The shoulder motor of a robot drives a reducer whose input gears lie at its far end. A pinion must carry the motion there through the reducer's middle.

Datum: end face of the motor shaft, z towards the motor (mm).

- Shaft: Ø35, 50 long, key 10 wide standing 3 proud, M10 thread in its end.
- Shaft seal: runs on Ø50, between z = 35.5 and 43.5.
- Reducer: its passage is Ø40.5 and begins at z = −11. A wall closes the space at z = −106.
- Driven gears: three, module 1.5, 42 teeth, 20°, 47.25 from the axis, between z = −100 and −86.
- Torque 40 N m peak, 3,000 rpm, in grease, reversing all day.
- 600 a year.

Centre distance fixes the teeth: 2 × 47.25 / 1.5 − 42 = 21. The toothed end is 16 mm long, 1 mm over the gears on each side, and 34.5 mm across, so it passes the reducer.

Teeth and seal track both need a hard surface over a tough core. Hence 16MnCr5, turned, hobbed, case-hardened and ground.

The hub is 50 mm across, so the seal runs directly on it. It takes the shaft in a keyed bore with an undercut at its floor, where the slotting tool and the grinding wheel run out.

A 27 mm neck joins hub and teeth. It is just under the tooth roots at 27.75 mm, so the hob runs out freely. With its 11 mm bore it sees 40,000 / 3,758 = 11 MPa in torsion.

A long M10 screw through the neck holds the pinion on. Only 5 mm remain before the end wall, too little for a 10 mm head, so the head is sunk 11 mm into the toothed end.

The part in CadQuery (millimetres):

```python
"""J2 pinion."""

import math
import cadquery as cq

LEAD = 0.8  # lead-in chamfer of seats and spigots
CLEAR = {3: 3.4, 4: 4.5, 5: 5.5, 6: 6.6, 8: 9, 10: 11, 12: 13.5}
HEAD = {3: (5.5, 2.5), 4: (7, 3), 5: (8.5, 4), 6: (10, 5), 8: (13, 6), 10: (16, 8), 12: (18, 10)}  # ISO 4762: head, key

# motor shaft
SHAFT_D, SHAFT_LENGTH = 35, 50
KEY, KEY_OUT = 10, 3  # DIN 6885: width, and height above the shaft
SCREW = 10  # thread in its end

# gear
MODULE = 1.5
TEETH = 21
WIDTH = 14
GEAR_SINK = 3
BACKLASH = 0.1

SHOULDER_X0 = -52
J2_MOTOR_X = 49
J2_OUTPUT_X = SHOULDER_X0 - 52
KEY_ROOM, KEY_RUN_OUT = 0.3, 4


def polar(r, angle):
    return r * math.cos(math.radians(angle)), r * math.sin(math.radians(angle))


def gear(module, teeth, z0, z1, backlash=BACKLASH):
    """A 20 degree involute gear with a tooth on +x."""
    r = module * teeth / 2
    base, root, tip = r * math.cos(math.radians(20)), r - 1.25 * module, r + module

    def involute(radius):
        return math.tan(math.acos(base / radius)) - math.acos(base / radius)

    def half(radius):
        return math.degrees((math.pi * module / 2 - backlash) / (2 * r) + involute(r) - involute(max(radius, base)))

    radii = [root, (root + r) / 2, r, (r + tip) / 2, tip]
    wire = cq.Workplane("XY", origin=(0, 0, z0)).moveTo(*polar(root, -half(root)))
    for k in range(teeth):
        a = k * 360 / teeth
        rising, falling = ([polar(q, a + side * half(q)) for q in radii] for side in (-1, 1))
        if k:
            wire = wire.lineTo(*rising[0])
        wire = (
            wire.spline(rising[1:], includeCurrent=True)
            .threePointArc(polar(tip, a), falling[-1])
            .spline(falling[-2::-1], includeCurrent=True)
        )
    return wire.close().extrude(z1 - z0)


# z = 0 is the end of the motor's shaft; the teeth end at -reach
hub = 50 / 2
end = -6  # where the seal's journal ends
neck = 27 / 2
reach = J2_MOTOR_X - SHAFT_LENGTH - J2_OUTPUT_X - GEAR_SINK + 1
sink = 11  # counterbore for the end screw
top = SHAFT_LENGTH - 6
face = WIDTH + 2
tip = MODULE * (TEETH + 2)

bore, hole = SHAFT_D / 2, CLEAR[SCREW] / 2
head = HEAD[SCREW][0] / 2 + 0.5
key_top = bore + KEY_OUT + KEY_ROOM
# groove at the bore's floor in which the keyway's tool and the grinding wheel run out
undercut = round(math.hypot(key_top, KEY / 2) + 0.2, 1)

blank = (
    cq.Workplane("XZ")
    .polyline([
        (hub - 0.5, top), (hub, top - 0.5),
        (hub, end + 3), (hub - 1.1, end),
        (neck, end), (neck, face - reach),
        (tip / 2, face - reach), (tip / 2, 0.5 - reach), (tip / 2 - 0.5, -reach),
        (head, -reach), (head, sink - reach),
        (hole, sink - reach), (hole, 0),
        (undercut, 0), (undercut, KEY_RUN_OUT),
        (bore, KEY_RUN_OUT), (bore, top - LEAD), (bore + LEAD, top),
    ])
    .close()
    .revolve(360, (0, 0, 0), (0, 1, 0))
)

keyway = (
    cq.Workplane("XY", origin=(0, 0, KEY_RUN_OUT))
    .rect(key_top, KEY, centered=(False, True))
    .extrude(top - KEY_RUN_OUT)
)

tooth_gaps = (
    cq.Workplane("XY", origin=(0, 0, -reach))
    .circle((tip + 4) / 2)
    .extrude(face)
    .cut(gear(MODULE, TEETH, -reach, face - reach))
)

result = blank.cut(keyway).cut(tooth_gaps)
```
